- Closes the slot behind the lower edge of a rising front window on a solvent filling cabinet. With the window shut, no finger and little room air may get in there.
- Datum: the outer face of the front wall (polypropylene sheet) and the lower edge of its opening.
- The window's rear face runs 28 mm in front of the wall, and play in its guides lets it come back to 27 mm or forward to 30 mm. Shut, its lower edge lies 10 mm below the opening's edge.
- The two window guides stand 1290 mm apart, with the opening centred between them. They are fitted after this part.
- Belt clamps on the window's rear face come down to 20 mm above the opening's edge. Nothing may stand above that edge, where bottles pass.
- It carries only its own weight, at 15 to 30 °C, in isopropanol vapour and rinsing water.
- 20 a year.

The slot to be closed is 28 mm deep and nearly 1.3 m long, and nothing loads the part. A plain strip is enough. It is routed from 10 mm polypropylene, which stands up to isopropanol and can be hot-gas welded to the wall of the same plastic, so no screw heads or crevices collect solvent. That takes a weld all round: along the top and both ends a 3 mm bevel is scraped first, and the bead is trimmed flush, so that nothing stands above the opening's edge or in the way of the guides.

The strip is 26 mm deep. That leaves 2 mm to the window in its normal place and 1 mm when the window is pushed back, so it never rubs. Pulled forward, the window leaves 4 mm, still too narrow for a finger. The open area falls from about 361 cm² (28 x 1288 mm) to 26 cm² (2 x 1288 mm), or 52 cm² (4 x 1288 mm) with the window pulled forward.

Its top lies flush with the opening's edge. The 10 mm thickness then matches the 10 mm by which the shut window reaches below that edge; a thicker strip would have nothing in front of its lower part.

At 1288 mm long, it leaves 1 mm at each end for the guides that follow.

The part in CadQuery (millimetres):

```python
"""Threshold.

The origin is its lower left front corner, seen from in front of the cabinet.
The face at y = 26 lies on the wall, and the top, at z = 10, is level with the opening's lower edge.
"""

import cadquery as cq

WALL = 10
BAY_X = 1400
GUIDE_RAIL_W = 55
THRESHOLD_W = 26
BETWEEN_GUIDES = BAY_X - 2 * (GUIDE_RAIL_W + 1)
length = BETWEEN_GUIDES
width = THRESHOLD_W
thick = WALL

result = cq.Workplane("XY").box(length, width, thick, centered=False)
```
